We need the horizontal member between two posts in the side wall of a robot cell. The posts are 90 mm square and their facing sides stand 760 apart; the member is welded between them, with its outer side flush with theirs. Measured from the front post's face, the worst-placed one carries two cross beams, 90 wide, at 240 and 560. They support a robot arm, whose hardest jerk puts 2.7 kN down on one and 2.0 kN up on the other. The member may give 0.1 mm at most, or the arm loses its accuracy. A 2 mm wall sheet lies against the outer side and is held by M6 screws 60 from each post, at mid-height. The sheet must lie flat and come off for service. Indoors, with oil mist. Each cell has eight and all should be alike: 160 a year. Two of them, in the left wall, meet no post at the front: there they are welded to the back of a front beam, 90 high, whose end lies flush with their outer side.

Stiffness decides this, not strength. I take square steel tube 90 x 90 x 4, which has I = (90⁴ - 82⁴) / 12 = 1.70 million mm⁴. Even with the whole 2.7 kN at mid-span it sinks 2,700 x 760³ / (48 x 210,000 x 1.70 million) = 0.07 mm. A 45 x 45 x 3 tube has an eleventh of that I and would give about 0.8 mm; with both loads in their true places, still about 0.27 on hinged ends. The 90 mm width also matches the posts, so both sides lie flush for welding.

S235 welds without trouble. The tube is sawn square to 760, drilled in a jig and powder-coated with the finished frame.

A 4 mm wall is too thin for a lasting M6 thread that is undone at service. So the outer side has two 9 mm holes, 60 from each end, for blind rivet nuts. Their mouths are countersunk by 0.5 mm, so that the nuts' heads lie flush and the sheet stays flat. At mid-height the holes lie where bending stress is lowest.

The part in build123d (millimetres):

```python
"""Side beam. It is drawn standing: z runs along it from its front end, and +x is its outer side."""

from typing import NamedTuple
from build123d import *

POST, POST_WALL, POST_R = 90, 4, 8  # square tube of posts and beams
LIGHT_WALL = 3
LIGHT_R = 5
BAY = 760  # between two posts of a side wall
WALL_SCREW_IN = 60  # from a beam's end to a wall screw
BOSS_REACH = 28  # how far the metal is cleared round a machined boss
PITCH = {3: 0.5, 4: 0.7, 5: 0.8, 6: 1, 8: 1.25, 10: 1.5, 16: 2, 12: 1, 34: 1.5, 60: 1}  # the last three are fine threads at bearings
CLEAR = {3: 3.4, 4: 4.5, 5: 5.5, 6: 6.6, 8: 9, 10: 11, 16: 17.5}
SUNK_HEAD = 2.24  # ISO 10642, in diameters
RIVET_HOLE = 9
X, Y, Z = Vector(1, 0, 0), Vector(0, 1, 0), Vector(0, 0, 1)


def facing(origin, normal, x_dir=None):
    """A face at origin that looks along normal."""
    return Plane(origin, x_dir or (Y if abs(normal.X) > 0.9 else X), normal).location


class Cut(NamedTuple):
    """A machined feature. Its mouth is at place, whose z points out of the metal; metal may stand up to "over" above the mouth.
    Kinds: face, boss (cut from outside), pocket, seat (with a lead-in), lead (a lead-in alone), ream, pin (reamed, down to the drill's point), bore (deep and fine), drill,
    sink (flat-bottomed), countersink (d is its screw), tap (blind), thread (tapped through), chase (a thread in a hole that is there), slot (d wide and long along x, with round ends if corner is given)."""
    kind: str
    place: Location
    d: float
    depth: float
    over: float
    long: float = 0
    corner: float = 0


def cuts(kind, places, d, depth=0, over=0, **slot):
    return [Cut(kind, place, d, depth, over, **slot) for place in (places if isinstance(places, list) else [places])]


def slot_outline(long, wide, corner):
    with BuildSketch(mode=Mode.PRIVATE) as outline:
        (SlotOverall if corner else Rectangle)(long, wide)
    return outline.sketch


def cutter(cut):
    r, top = cut.d / 2, cut.over
    if cut.kind == "slot":
        return Solid.extrude(slot_outline(cut.long, cut.d, cut.corner).face().moved(Pos(0, 0, top)), -Z * (top + cut.depth)).moved(cut.place)
    if cut.kind == "boss":
        return Solid.revolve(half_section([(r, 0), (r + BOSS_REACH, 0), (r + BOSS_REACH, top), (r, top)], 0), 360, Axis.Z).moved(cut.place)
    wall = [(r, top), (r, -cut.depth), (0, -cut.depth)]
    if cut.kind == "seat":
        wall = [(r + 0.5, top), (r, -0.5), *wall[1:]]
    if cut.kind == "lead":
        wall = [(r + 0.5, top), (r, -0.5), (0, -0.5)]
    if cut.kind == "countersink":
        head, hole = SUNK_HEAD * r, CLEAR[cut.d] / 2
        wall = [(head, top), (hole, hole - head), (hole, -cut.depth), wall[2]]
    if cut.kind == "pin":
        wall = [*wall[:2], (0, -cut.depth - 0.6 * r)]
    if cut.kind == "tap":  # the tap drill goes three pitches deeper
        core, end = (cut.d - PITCH[cut.d]) / 2, cut.depth + 3 * PITCH[cut.d]
        wall = [*wall[:2], (core, -cut.depth), (core, -end), (0, -end - 0.36 * core)]
    outline = Wire.make_polygon([(x, 0, z) for x, z in [(0, top), *wall]])
    return Solid.revolve(Face(outline), 360, Axis.Z).moved(cut.place)


def machine(features):
    """Takes machined features out of the piece that is being built."""
    for kind in dict.fromkeys(cut.kind for cut in features):
        add([cutter(cut) for cut in features if cut.kind == kind], mode=Mode.SUBTRACT)


def broken(points, edge):
    """The (radius, z) corners of a turned piece, anticlockwise, with the outside ones chamfered."""
    corners = []
    for a, b, c in zip(points[-1:] + points, points, points[1:] + points[:1]):
        back, on = Vector(a) - Vector(b), Vector(c) - Vector(b)
        if edge and b[0] > 0 and on.normalized().cross(back.normalized()).Z > 0.99 and min(back.length, on.length) > 1.9 * edge:
            corners += [Vector(b) + back.normalized() * edge, Vector(b) + on.normalized() * edge]
        else:
            corners.append(Vector(b))
    return [(p.X, p.Y) for p in corners]


def half_section(points, edge=0.5):
    return Face(Wire.make_polygon([(r, 0, z) for r, z in broken(points, edge)]))


def on_side(normal, half, points):
    """Places on a tube's side, from (across, along)."""
    return [facing(normal * half + Z.cross(normal) * across + Z * along, normal) for across, along in points]


HEAVY = (POST, POST)
WALL_HOLES = [(0, WALL_SCREW_IN), (0, BAY - WALL_SCREW_IN)]
SIDE_BEAM_CUTS = cuts("seat", on_side(X, POST / 2, WALL_HOLES), RIVET_HOLE, POST_WALL)
size = HEAVY
length = BAY
holes = SIDE_BEAM_CUTS

wall, radius = (POST_WALL, POST_R) if min(size) == POST else (LIGHT_WALL, LIGHT_R)
with BuildPart() as member:
    with BuildSketch():
        RectangleRounded(*size, radius)
        RectangleRounded(size[0] - 2 * wall, size[1] - 2 * wall, radius - wall, mode=Mode.SUBTRACT)
    extrude(amount=length)
    machine(holes)

result = member.part
```
